This housing encloses a wrist joint's drive in an IP54 robot arm (1,000 a year), joins it square to the forearm and bears 54 N m. From the output face, z = 0, it takes a wiper ring of 83.7 bore at z 8, a gear 80 across up to z 37, centred by a 66 collar that stands 1 higher, a 66 stator at z 42.5 to 52.5 with windings 4 beyond and leads that rise at 90°, a 44.7 bush and 54 brake disc below z 63.5, a pressure plate over the disc with two lugs 5.6 wide and 61.6 across at 0 and 180°, boards 79 across above, and a cap gasket sloping from z 73 to 104 toward the arm; M3 screws (circle: angles) hold the gear (74: 15, 60, 120, 165, 195, 225, 240, 285, 315, 345°), brake (61: 60, 120, 205, 335°), boards (71: 45, 135, 255°) and cap (71: 30, 150, 270°). The forearm tube, 61 bore, butts at z 58, 53 out at 90°, with six radial M4 screws 7.5 inside, two of them at z 58, and an O-ring 11.4 to 13.5 inside, and brings the wires.

Two hollows meet inside this piece, one along the joint and one from the forearm. A gravity die casting in A356 round a sand core gives both; the seats are then machined and the outside painted.

The barrel grows from 86 mm at the output toward 88 at the cap, and leaves 2.6 mm of wall round the gear, or 1.4 mm inside the wiper ring. Above the gear comes a 66.03 mm seat for the stator, then a bulkhead that separates the motor from the brake and carries the bush. The deck at z 63.5 holds the threads for brake, boards and cap.

The ten gear screws enter from that deck, in 6 mm counterbores, so a straight driver reaches them all.

On the side stands a spigot 60.9 mm across and 15 long, with six M4 threads. Behind it a 50 mm pocket breaks into the board room, and the wires pass there. The pocket also opens the top 4 mm of the gear room, so the wiper ring alone keeps splashes at the output from the boards. The window's sides are milled back to leave blunt edges. The upper rim is cut on the slope of the gasket.

The part in CadQuery (millimetres):

```python
"""Forearm head housing."""

import math
import cadquery as cq

cross, length, rim_r, top_r, skirt, wiper_r, wiper_top = 58, 128, 43, 44, 8, 41.8, 10.5
seat, brim = (73, 104), (83, 106.5)  # the gasket's lower and upper face, at the back and at the port
blend = (4, 2.5, 6)  # how far the port's blend runs out below, above and on the flanks
pillar_r, pillars = 35.5, (30, 150, 270)
standoff_r, standoffs, plate_screws = 35.5, (45, 135, 255), (60, 120, 205, 335)
bolt_r, bolts = 37, (15, 60, 120, 165, 195, 225, 240, 285, 315, 345)
gear_r, floor, stator_r, gap_r, stack, winding = 40, 37, 33, 21.5, (42.5, 52.5), 4
deck, wall_r, pocket_y, disc_r = 63.5, 40.5, 36.5, 27

FIT = 0.015  # play of a pilot, on the radius
TUBE_PLAY = 0.055  # of a spigot in its arm tube, on the radius
LEAD = 0.4  # lead-in chamfer
STATOR_RIM = 1.8
LEAD_SLOT = 10  # way of the motor leads through the bulkhead
JAMB_LAND, JAMB_R, JAMB_DEPTH, JAMB_CLEAR = 1.3, 5, 2, 0.5  # the milled sides of a housing's cable window
POCKET_Z = -4.7
DISC_TOP = -1.9
BUSH_WALL = 0.8
LUGS, LUG = (0, 180), 6  # the pressure plate's lugs, and their notches in the housing
SOCKET = 15
TUBE_SCREW_D, TUBE_SCREW_INSET = 4, 7.5
port_face, port_r, spigot_r, bore_r, tube_screws = 53, 35.8, 30.5, 25, 6
SCREW, PITCH, CLEAR, HEAD = 3, 0.5, 3.4, 5.5


def polar(r, angle):
    return r * math.cos(math.radians(angle)), r * math.sin(math.radians(angle))


def circle_of(r, angles):
    """Places on a bolt circle."""
    return [polar(r, a) for a in angles]


def facing_y(y, z):
    """A workplane that looks along +y, with its own y upward."""
    return cq.Workplane(cq.Plane(origin=(0, y, z), xDir=(-1, 0, 0), normal=(0, 1, 0)))


def threads(places, depth):
    """What blind threads in the deck take away."""
    core, drilled = SCREW - PITCH, depth + 2 * PITCH
    tip = core / 2 * math.tan(math.radians(31))
    tool = (
        cq.Workplane("XZ")
        .polyline([(0, 0.05), (SCREW / 2, 0.05), (SCREW / 2, -depth), (core / 2, -depth),
                   (core / 2, -drilled), (0, -drilled - tip)])
        .close()
        .revolve()
        .val()
    )
    return (
        cq.Workplane(origin=(0, 0, deck))
        .pushPoints(places)
        .eachpoint(lambda place: tool.moved(place), useLocalCoordinates=True)
    )


def barrel_r(z):
    return rim_r + (top_r - rim_r) * (z - wiper_top) / (brim[1] - wiper_top)


def port_blend(r, face):
    """The side port: round at its face, and flowing into the barrel all round."""
    below, above, flank = (b + rim_r - 1 - r for b in blend)
    meridians = []
    for angle in range(-90, 270, 15):
        across, up = polar(1, angle)
        mouth = cq.Vector(r * across, face, cross + r * up)
        crotch = cq.Vector(mouth.x, math.sqrt(barrel_r(mouth.z) ** 2 - mouth.x ** 2), mouth.z)
        z = mouth.z + up * ((above + below) / 2 + up * (above - below) / 2 + 2 * flank * across ** 2)
        sunk_r = barrel_r(z) - 0.5
        x = across * min(r + 5, 0.998 * sunk_r)
        foot = cq.Vector(x, math.sqrt(sunk_r ** 2 - x ** 2), z)
        meridians.append(
            [mouth * (1 - t) ** 2 + crotch * (2 * t * (1 - t)) + foot * (t * t) for t in (0, 0.2, 0.4, 0.6, 0.8, 1)]
            + [cq.Vector(0.8 * x, 0, z)]
        )
    rings = [
        cq.Wire.assembleEdges(
            [cq.Edge.makeSpline(list(points), periodic=True, parameters=list(range(len(points) + 1)))]
        )
        for points in zip(*meridians)
    ]
    lofts = [cq.Solid.makeLoft(rings[:-1]), cq.Solid.makeLoft(rings[-2:], True)]
    skin = [f for loft in lofts for f in loft.Faces() if f.geomType() != "PLANE"]
    ends = [cq.Face.makeFromWires(ring) for ring in (rings[0], rings[-1])]
    return cq.Workplane(obj=cq.Solid.makeSolid(cq.Shell.makeShell([ends[0], *skin, ends[1]])).fix())


barrel = (
    cq.Workplane("XZ")
    .polyline([(0, skirt), (wiper_r, skirt), (wiper_r, wiper_top), (rim_r, wiper_top),
               (barrel_r(length), length), (0, length)])
    .close()
    .revolve()
    .rotate((0, 0, 0), (0, 0, 1), -80)
)
spigot = (
    facing_y(port_face - 1, cross)
    .circle(spigot_r - TUBE_PLAY)
    .extrude(SOCKET + 1)
    .faces(">Y")
    .edges()
    .chamfer(2 * LEAD)
)
# The parting plane of the cap rises from the back to the port
above_seat = (
    cq.Workplane(cq.Plane(origin=(0, 0, sum(seat) / 2), xDir=(1, 0, 0), normal=(0, seat[0] - seat[1], 2 * top_r)))
    .rect(300, 300)
    .extrude(100)
)
housing = barrel.union(port_blend(port_r, port_face)).union(spigot).cut(above_seat)

# Gear room, stator seat, winding chamber, bulkhead, brake pocket and deck
room_r = gear_r + 0.4
seat_r = stator_r + FIT
chamber_r = stator_r - STATOR_RIM + 0.7
roof = stack[1] + winding + 0.6
bush_r = gap_r + BUSH_WALL
pocket_r, pocket = disc_r + 0.5, deck + POCKET_Z
rooms = (
    cq.Workplane("XZ")
    .polyline([(0, 0), (room_r, 0), (room_r, floor), (seat_r + LEAD, floor), (seat_r, floor + LEAD),
               (seat_r, stack[1]), (chamber_r, stack[1]), (chamber_r, roof), (bush_r, roof), (bush_r, pocket),
               (pocket_r, pocket), (pocket_r, deck), (wall_r - 0.3, deck), (wall_r - 0.3, deck + 1.5),
               (wall_r, deck + 1.5), (wall_r, length), (0, length)])
    .close()
    .revolve()
)
housing = housing.cut(rooms)

# cable pocket behind the port
housing = housing.cut(facing_y(pocket_y, cross).circle(bore_r).extrude(port_face + SOCKET))

# Two slots in the cable pocket's floor, which leave the window to the boards with blunt sides
jamb_x = round(math.sqrt(wall_r ** 2 - (pocket_y - JAMB_LAND) ** 2)) - JAMB_R
low = deck + JAMB_CLEAR + JAMB_R
high = cross + round(math.sqrt((bore_r - JAMB_CLEAR - JAMB_R) ** 2 - jamb_x ** 2), 1)
jambs = (
    facing_y(pocket_y, (low + high) / 2)
    .pushPoints([(-jamb_x, 0), (jamb_x, 0)])
    .slot2D(high - low + 2 * JAMB_R, 2 * JAMB_R, 90)
    .extrude(-JAMB_DEPTH)
)
housing = housing.cut(jambs)

# motor leads
leads = facing_y(disc_r + 1.7, pocket + 3).slot2D(7 + LEAD_SLOT, LEAD_SLOT, 90).extrude(pocket_y - disc_r)
housing = housing.cut(leads)

lug_notches = (
    cq.Workplane(origin=(0, 0, deck))
    .pushPoints(circle_of(disc_r + 1, LUGS))
    .circle(LUG / 2)
    .extrude(-(0.5 - DISC_TOP))
)
housing = housing.cut(lug_notches)

# The housing's screws go in from the cap side, where a straight driver reaches them
housing = (
    housing.copyWorkplane(cq.Workplane(origin=(0, 0, deck)))
    .pushPoints(circle_of(bolt_r, bolts))
    .cboreHole(CLEAR, HEAD + 0.5, 5, deck - floor)
)

# Cap pillars, board standoffs and the brake's preload plate each have their own threads
housing = housing.cut(threads(circle_of(pillar_r, pillars) + circle_of(standoff_r, standoffs), 7))
housing = housing.cut(threads(circle_of(disc_r + 3.5, plate_screws), deck - roof - 0.9))

# The radial screws of the arm tube
tube_screw = (
    cq.Workplane("YZ", origin=(0, port_face + TUBE_SCREW_INSET, cross))
    .circle(TUBE_SCREW_D / 2)
    .extrude(spigot_r + 1)
)
for k in range(tube_screws):
    housing = housing.cut(tube_screw.rotate((0, 0, cross), (0, 1, cross), 360 * k / tube_screws))

result = housing
```
